A floor scrubber's brush deck rides on two ground stainless posts. Each runs in the part wanted here, which is fixed to the chassis.

- Post: 19.85 mm diameter, stroke 50 mm, at 10 mm/s. It gets wet and can't be greased.
- Chassis: 12 mm plate with a 32.4 mm hole and three M5 threads on a 23 mm radius, reached from below.
- A coil spring, 28 mm outside and 23.6 mm inside, pushes up against the lower end, 45 mm below the plate's underside, with up to 80 N.
- A 30 mm washer on the post lands on the upper end, 17 mm above that underside, as the deck's lower stop.
- Side load: 100 N at floor level, 205 mm below the plate's underside.
- Quantity: 400 a year.

A wet post without grease calls for a plastic that slides dry and hardly swells: acetal. At 400 a year it is turned from bar in two set-ups and drilled, with no mould.

The two given ends make it 62 mm long, about three times the bore, which keeps the deck from jamming. The side load acts 191 mm below its middle, so 19 N m. Taken as a couple 41 mm apart, that is about 460 N on each half. The load itself adds 50 N to the lower half, which makes 510 N, or 0.82 MPa on average, low for acetal.

The barrel is 32 mm outside with a 20 mm bore. Its 6 mm wall gives the spring a full seat and fits the chassis hole. A flange 60 mm across and 8 mm thick bears on the plate's underside, so the spring's push goes into the plate and not into the screws. The bore's lower edge is chamfered to lead the post in.

The part in CadQuery (millimetres):

```python
"""Guide. z points up from the floor; the chassis plate's underside is at z = 205."""

import math
import cadquery as cq

SHELF_TOP = 520
STEP_Z = 690


def sin(angle):
    return math.sin(math.radians(angle))


def cos(angle):
    return math.cos(math.radians(angle))


def polar(r, angle, y=0):
    return (r * cos(angle), y + r * sin(angle))


def bore(body, plane, points, d, depth=12):
    """Drills through a thin wall at each point of the plane."""
    return body.copyWorkplane(cq.Workplane(plane)).pushPoints(points).hole(d, depth)


def turned(profile):
    """A solid of revolution about z from its half section (r, z)."""
    return cq.Workplane("XZ").polyline(profile).close().revolve(360, (0, 0), (0, 1))


CHASSIS_Z = 205
DECK_Z = 56
DECK_T = 6
DECK_DROP = 10
DECK_TOP = DECK_Z + DECK_T
POST_LENGTH = STEP_Z - SHELF_TOP
GUIDE_FOOT = 160
GUIDE_BOLTS = [polar(23, a) for a in (0, 120, 240)]
POST_TOP = DECK_TOP + POST_LENGTH
GUIDE_TOP, GUIDE_FLANGE = POST_TOP - DECK_DROP, 8
GUIDE_LOW = [(15.2, GUIDE_FOOT), (16, GUIDE_FOOT + 0.8), (16, CHASSIS_Z - GUIDE_FLANGE), (29.5, CHASSIS_Z - GUIDE_FLANGE), (30, CHASSIS_Z - GUIDE_FLANGE + 0.5), (30, CHASSIS_Z)]
GUIDE_HIGH = [(15.2, GUIDE_TOP), (16, GUIDE_TOP - 0.8), (16, CHASSIS_Z), (30, CHASSIS_Z)]
GUIDE_BORE = [(10.8, GUIDE_FOOT), (10, GUIDE_FOOT + 0.8), (10, GUIDE_TOP)]

guide = turned([*GUIDE_LOW, *GUIDE_HIGH[-2::-1], *GUIDE_BORE[::-1]])
guide = bore(guide, cq.Plane.named("XY", (0, 0, CHASSIS_Z)), GUIDE_BOLTS, 5.5)

result = guide
```
